We need a mounting point for each swivel castor under a wheeled steel deck. The deck is made of square tubes with 4 mm walls, and their undersides are level. At each castor two tubes meet at a right angle, and your piece sits under that corner.

The castor's top plate is 100 × 82 mm and 4 mm thick, with four Ø9 holes at ±40 mm and ±30 mm from the swivel axis. Its M8 × 12 bolts go in from below. The tubes are closed, so nothing can be held from inside.

The station weighs 332 kg. On an uneven floor two castors may carry it all, about 1.63 kN each. Indoor use. Four per station, 1,200 a year.

A 4 mm tube wall holds only half a diameter of M8 thread, and a nut can't be placed inside a closed tube. The pad supplies the missing thread.

It is S235 plate, 110 × 100 × 10 mm, laser cut and welded on from below. That is larger than the castor's plate all round. The corners have a 6 mm radius.

Four M8 holes at ±40 and ±30 mm are tapped right through. An M8 × 12 bolt loses 4 mm in the castor plate and engages 8 mm, one diameter. It ends 2 mm short of the tube, so it can't jam against the wall before it clamps. The wheel load pushes the pad against the tubes, so the bolts only keep the castor in place.

The model, in build123d:

```python
"""Castor pad."""

import math
from typing import NamedTuple
from build123d import *

PITCH = {3: 0.5, 4: 0.7, 5: 0.8, 6: 1, 8: 1.25, 10: 1.5, 12: 1.75, 16: 2}
CASTOR_PAD = (110, 100, 10)
CASTOR_HOLES = (80, 60)


def grid(dx, dy, nx=2, ny=2):
    return [(dx * (i - (nx - 1) / 2), dy * (k - (ny - 1) / 2)) for i in range(nx) for k in range(ny)]


def level(z, down=False):
    return Plane((0, 0, z), x_dir=(1, 0, 0), z_dir=(0, 0, -1 if down else 1))


def corners(points):
    """A closed outline as (u, v, centre of the arc that ends there). A third number is a chamfer, or a radius if it is negative."""
    out = []
    for k, p in enumerate(points):
        here = Vector(*p[:2])
        a, b = ((Vector(*points[i % len(points)][:2]) - here).normalized() for i in (k - 1, k + 1))
        size, half = p[2] if len(p) > 2 else 0, math.radians(a.get_angle(b)) / 2
        back = size if size >= 0 else -size / math.tan(half)
        centre = tuple(here + (a + b).normalized() * (-size / math.sin(half)))[:2] if size < 0 else None
        out += [(*tuple(here + a * back)[:2], None), (*tuple(here + b * back)[:2], centre)] if size else [(*p[:2], None)]
    return out


def sketch(points, plane=Plane.XZ):
    """The face inside an outline; on XZ it is the half section (r, z) of a round piece."""
    path = corners(points)
    with BuildSketch(plane) as drawn:
        with BuildLine():
            for a, b in zip(path, path[1:] + path[:1]):
                start, end = Vector(*a[:2]), Vector(*b[:2])
                if b[2]:
                    centre = Vector(*b[2])
                    ThreePointArc(start, centre + ((start + end) / 2 - centre).normalized() * (start - centre).length, end)
                elif (end - start).length > 1e-6:
                    Line(start, end)
        make_face()
    return drawn.sketch


def oblong(w, h, radius=0, x=0, y=0):
    return [(x + i * w / 2, y + k * h / 2, -radius) for i, k in ((-1, -1), (1, -1), (1, 1), (-1, 1))]


class Holes(NamedTuple):
    """Like holes in one face. kind: drill, tap, ream or flat (bottomed); head: a counterbore (diameter, depth); sink: a countersink."""
    kind: str
    face: Plane
    spots: list
    d: float
    depth: float
    head: tuple = ()
    fine: float = 0
    sink: float = 0

    @property
    def pitch(self):
        return self.fine or PITCH[self.d]

    @property
    def core(self):
        return round((self.d - self.pitch) * 20) / 20 if self.kind == "tap" else self.d - 0.2 if self.kind == "ream" else self.d

    @property
    def core_depth(self):
        return self.depth + (2 * self.pitch if self.kind == "tap" else 1 if self.kind == "ream" else 0)

    @property
    def tip(self):
        return self.core_depth + (0 if self.kind == "flat" else 0.3 * self.core)


def through_taps(face, spots, thread, thickness, fine=0):
    return Holes("tap", face, spots, thread, thickness + 2.2 * (fine or PITCH[thread]), fine=fine)


def drilled(*sets):
    """The metal that these holes take away."""
    out = []
    for h in sets:
        mouth = [(h.head[0] / 2, 0), (h.head[0] / 2, -h.head[1]), (h.d / 2, -h.head[1])] if h.head else [(h.sink / 2, 0), (h.d / 2, (h.d - h.sink) / 2)] if h.sink else [(h.d / 2, 0)]
        floor = [(h.core / 2, -h.depth), (h.core / 2, -h.core_depth)] if h.core < h.d else []
        with BuildPart() as hole:
            revolve(sketch([(0, 0), *mouth, (h.d / 2, -h.depth), *floor, (0, -h.tip)]), Axis.Z)
        out += [h.face.location * Pos(x, y) * hole.part.solid() for x, y in h.spots]
    return out


def plate(outline, thickness, *holes, edge=0):
    with BuildPart() as piece:
        extrude(sketch(outline, Plane.XY), thickness, dir=(0, 0, 1))
        if edge:
            chamfer(piece.faces().filter_by(Plane.XY).edges(), edge)
        for h in holes:
            add(drilled(h), mode=Mode.SUBTRACT)
    return piece.part


def castor_pad_holes():
    return through_taps(level(CASTOR_PAD[2]), grid(*CASTOR_HOLES), 8, CASTOR_PAD[2])


result = plate(oblong(*CASTOR_PAD[:2], 6), CASTOR_PAD[2], castor_pad_holes())
```
